The gauge corrects for room temperature with a copper winding that must follow the temperature of its metal cell. We need the former for it: about 1,100 turns of 0.07 mm enamelled wire, taking some 9 mm² of winding section.

Measure from the cell's rear face. Ahead of it the cell is a 23.5 mm cylinder for 16 mm, then steps up to 27.5. The rear face itself is free between radii 7.5 and 11.5 at the two places where terminals stand. A sleeve of 28 mm bore later slides over everything.

Two terminal pins, 1 mm thick and 7 mm long, stand opposite each other at radius 10.5. They carry the winding's ends and are soldered into a 1 mm board whose near face is 5.5 mm behind the datum. The former must hold them through soldering.

It stays on the cell for good and is baked at 100 °C. Make 2,000 a year.

Glass-filled PBT stands soldering and the bake, and injection moulding gives the cheeks and terminal posts in one shot.

The winding has to feel the cell, so the wall under it is thin: 0.95 mm at the rear and about 0.8 mm at the front, where the drafted bore opens. The bore starts at 23.7 mm, leaving 0.1 mm a side for adhesive.

Between the cheeks there is 13 mm. A build of 0.7 mm gives the 9.1 mm² asked for. The cheeks are 27.6 mm across, 0.3 mm proud of the wire and 0.2 mm inside the sleeve.

Two posts, 5 × 3 mm and 3.5 mm high, overlap the cell's rear face and so set the depth. Each has a 0.95 mm hole, 2.5 mm deep, that grips a 1 mm pin. Beside each post a 1.2 mm notch in the cheek lets the wire out.

CAD program (OpenSCAD, mm):

```openscad
// Bobbin.

$fn = 96;

EDGE = 0.2;
DRAFT = 1;
COIL_SEAT_D = 23.5;
BOBBIN_D = 25.6;
BOBBIN_GAP = 0.1;
CHEEK_D = 27.6;
CHEEK_T = 1;
COIL_L = 13;
BOBBIN_L = COIL_L + 2 * CHEEK_T;
POST_R = 11.2;
POST_L = 5;
POST_W = 3;
POST_H = 3.5;
POST_ANGLES = [90, 270];
NOTCH_W = 1.2;
NOTCH_OFFSET = 2.5;
TERMINAL_R = 10.5;
TERMINAL_GRIP = 2.5;
TERMINAL_HOLE = 0.95;
eps = 0.01;

module notched_cheek() {
    difference() {
        cylinder(d = CHEEK_D, h = CHEEK_T);
        // Notches that let the winding's ends out
        for (a = POST_ANGLES)
            rotate(a)
                translate([BOBBIN_D / 2 - EDGE, NOTCH_OFFSET - NOTCH_W / 2, -eps])
                    cube([POST_L, NOTCH_W, CHEEK_T + 2 * eps]);
    }
}

module bore() {
    r = COIL_SEAT_D / 2 + BOBBIN_GAP;
    slope = tan(DRAFT / 2);
    translate([0, 0, -eps])
        cylinder(r1 = r - eps * slope, r2 = r + (BOBBIN_L + eps) * slope,
                 h = BOBBIN_L + 2 * eps);
}

module spool() {
    difference() {
        union() {
            notched_cheek();
            translate([0, 0, CHEEK_T])
                cylinder(d = BOBBIN_D, h = BOBBIN_L - CHEEK_T);
            translate([0, 0, BOBBIN_L - CHEEK_T])
                cylinder(d = CHEEK_D, h = CHEEK_T);
        }
        bore();
    }
}

module post() {
    difference() {
        hull()
            for (side = [-1, 1])
                translate([POST_R + side * (POST_L - POST_W) / 2, 0, -POST_H])
                    cylinder(r1 = POST_W / 2 - POST_H * tan(DRAFT), r2 = POST_W / 2, h = POST_H);
        translate([TERMINAL_R, 0, -POST_H - eps])
            cylinder(d = TERMINAL_HOLE, h = TERMINAL_GRIP + eps);
    }
}

union() {
    spool();
    // Two posts stop on the cell's rear face and hold the terminal pins
    for (a = POST_ANGLES)
        rotate(a)
            post();
}
```
